Design the rear half of a toy robot's hollow left upper arm. The origin is on the shoulder's axis at the body's collar; x runs outward along the axis, y to the rear, z up with the arm hanging. The front half meets it at y = 0. Between them they hold a shoulder peg with an 18 mm journal up to x 4.7, then a tongue 3.9 mm thick and 14 mm high up to x 11.7, cross-drilled at x 8.9 for a 2.6 × 12 mm screw from the rear. Inside the body the peg has a 22 mm flange, behind the collar's 2 mm wall. They also hold an elbow link, tilted 8.5° outward, with its pivot at x 13, z −23. The link's neck is 9 mm along x and 6 mm along y, and its head, 8.4 mm wide and 2.2 mm high, starts 12.85 mm above the pivot. The forearm's ball, of 9 mm radius, turns on that pivot through 90°. A child pushes with 20 N, 41.5 mm beyond the elbow. One per toy.

Two things must not slip: the peg's tongue and the link's head. The push gives 20 × 0.064 = 1.3 N m about the shoulder, which the tongue passes on as about 100 N at each end of its height. A rib 13 mm high, crossing the screw's well, therefore bears on nearly the tongue's whole height. The screw clamps the tongue between the halves and is the only one the upper arm needs. Its head sits on a 1.6 mm floor, deep in a 5.4 mm bore.

At the elbow the link levers on the arm's end and pulls its head against the end wall with about 20 × 52 / 8.8 = 120 N. Two 1 mm ribs back that wall. The arm ends 10.8 mm above the pivot, clear of the ball, and is bevelled there to let the forearm bend.

A short sleeve round the journal bears on the collar. The half is injection moulded in white ABS with 1.9 mm walls, and draws straight to the rear.

The model, in CadQuery:

```python
"""Left upper arm back."""

from math import radians, tan
import cadquery as cq

WALL = 1.9
DRAFT, RIB_DRAFT = 1, 0.6
GAP = 0.15  # between mouldings that fit or run
ROOT_INSET = 0.5  # ribs and bosses are rooted this far under the skin
CLEAR_D = 2.9
WELL_D = 8.4
WELL_BORE = 5.4
WELL_FLOOR = 1.6
SLEEVE_R = 10.3
PEG_D = 18
TONGUE_T, TONGUE_W, ARM_SCREW_X = 3.9, 14, 8.9
DRUM_X, DRUM_R, DRUM_EDGE = (2.8, 14), 13.2, 4
MUSCLE, MUSCLE_AT, MUSCLE_EDGE, MUSCLE_END = (17.2, 23.6, 25.2), (10.2, 0, -4.2), 7.2, 10.8  # it ends that far above the elbow
ELBOW, ELBOW_SPLAY = (13, 0, -23), 8.5
LINK_T, LINK_HALF, LINK_NECK, LINK_HEAD = 9, 5.2, 3, 2.2
GUSSET_T = 1


def slope(angle):
    return tan(radians(angle))


def round_boss(at, d, length, draft=RIB_DRAFT):
    """A boss or a cored hole towards the back, d across where it starts; it widens by the draft."""
    return cq.Solid.makeCone(d / 2, d / 2 + length * slope(draft), length, cq.Vector(*at), cq.Vector(0, 1, 0))


def square_boss(at, w, h, length, draft=RIB_DRAFT):
    """A rib or a cored pocket towards the back, w by h where it starts; it widens by the draft."""
    grow = 2 * length * slope(draft)
    return (
        cq.Workplane("ZX", origin=at)
        .rect(h, w)
        .workplane(offset=length)
        .rect(h + grow, w + grow)
        .loft(ruled=True)
    )


ELBOW_FRAME = cq.Location(cq.Vector(*ELBOW), cq.Vector(0, 1, 0), -ELBOW_SPLAY)


def upper_arm_skin(wall=0):
    """A drum on the shoulder's axis, and a muscle that runs down to the link."""
    inner, outer, radius, end = DRUM_X[0] + wall, DRUM_X[1] - wall, DRUM_R - wall, MUSCLE_END + wall
    corner = MUSCLE_EDGE + 0.5 - wall
    muscle = (
        cq.Workplane("XZ", origin=MUSCLE_AT)
        .rect(MUSCLE[0] - 2 * wall - 2 * corner, MUSCLE[2] - 2 * wall - 2 * corner)
        .offset2D(corner)
        .extrude(MUSCLE[1] / 2 - wall, both=True, taper=DRAFT)
        .faces("<Y or >Y")
        .edges()
        .fillet(MUSCLE_EDGE - wall)
    )
    # The end is bevelled to let the forearm bend
    below = (
        cq.Workplane("YZ")
        .polyline([(-26, -20), (26, -20), (26, end + 9), (6, end + 0.1), (0, end), (-6, end + 0.1), (-26, end + 9)])
        .close()
        .extrude(40, both=True)
    )
    bounds = (
        cq.Workplane("XY")
        .polyline([(inner - 0.5, 0), (30, 0), (30, 30), (inner + 1.1, 30)])
        .close()
        .revolve(360, (0, 0, 0), (1, 0, 0))
        .cut(below.val().moved(ELBOW_FRAME))
    )
    profile = (
        cq.Sketch()
        .polygon([(0, 0), (outer + 0.7, 0), (outer, radius), (0, radius), (0, 0)])
        .vertices(">XY")
        .fillet(DRUM_EDGE - wall)
        .reset()
    )
    return (
        cq.Workplane("XY")
        .placeSketch(profile)
        .revolve(360, (0, 0, 0), (1, 0, 0))
        .union(muscle)
        .intersect(bounds)
    )


# Boss and well, with a rib across each, clamp the peg's tongue between them
screw_at = (ARM_SCREW_X, TONGUE_T / 2, 0)
fittings = (
    square_boss(screw_at, 1.3, TONGUE_W - 1, DRUM_R)
    .union(round_boss(screw_at, WELL_D - 0.6, DRUM_R, DRAFT))
    .cut(cq.Workplane("ZX", origin=screw_at).circle(CLEAR_D / 2).extrude(2 * WELL_FLOOR))
)
# Two ribs back the ledge on which the link's head pulls
for x in (LINK_T / 4, -LINK_T / 4):
    gusset = square_boss((x, LINK_HALF - 1 + GAP, MUSCLE_END + WALL), GUSSET_T, 2 * LINK_HEAD, DRUM_R)
    fittings = fittings.union(gusset.val().moved(ELBOW_FRAME))
fittings = fittings.intersect(upper_arm_skin(ROOT_INSET))

# The sleeve bears on the collar, whose wall so runs between it and the peg's flange
collar = (
    cq.Workplane("XY")
    .polyline([(0.2, PEG_D / 2), (DRUM_X[0] + 0.5, PEG_D / 2), (DRUM_X[0] + 0.5, SLEEVE_R), (0.25, SLEEVE_R)])
    .close()
    .revolve(360, (0, 0, 0), (1, 0, 0))
)
front = cq.Workplane("XZ").rect(400, 600).extrude(150)

# For the peg's journal and the link's neck
journal = cq.Workplane("YZ").circle(PEG_D / 2 + 0.1).extrude(DRUM_X[0] + WALL + 0.3)
neck = square_boss((0, -1, MUSCLE_END + 1), LINK_T + 0.25, 4, LINK_NECK + 1.1, -RIB_DRAFT)

arm_screw_bore = round_boss((ARM_SCREW_X, TONGUE_T / 2 + WELL_FLOOR, 0), WELL_BORE, DRUM_R)

half = (
    upper_arm_skin()
    .cut(upper_arm_skin(WALL))
    .union(collar)
    .cut(front)
    .union(fittings)
    .cut(journal)
    .cut(neck.val().moved(ELBOW_FRAME))
    .cut(arm_screw_bore)
)

result = half
```
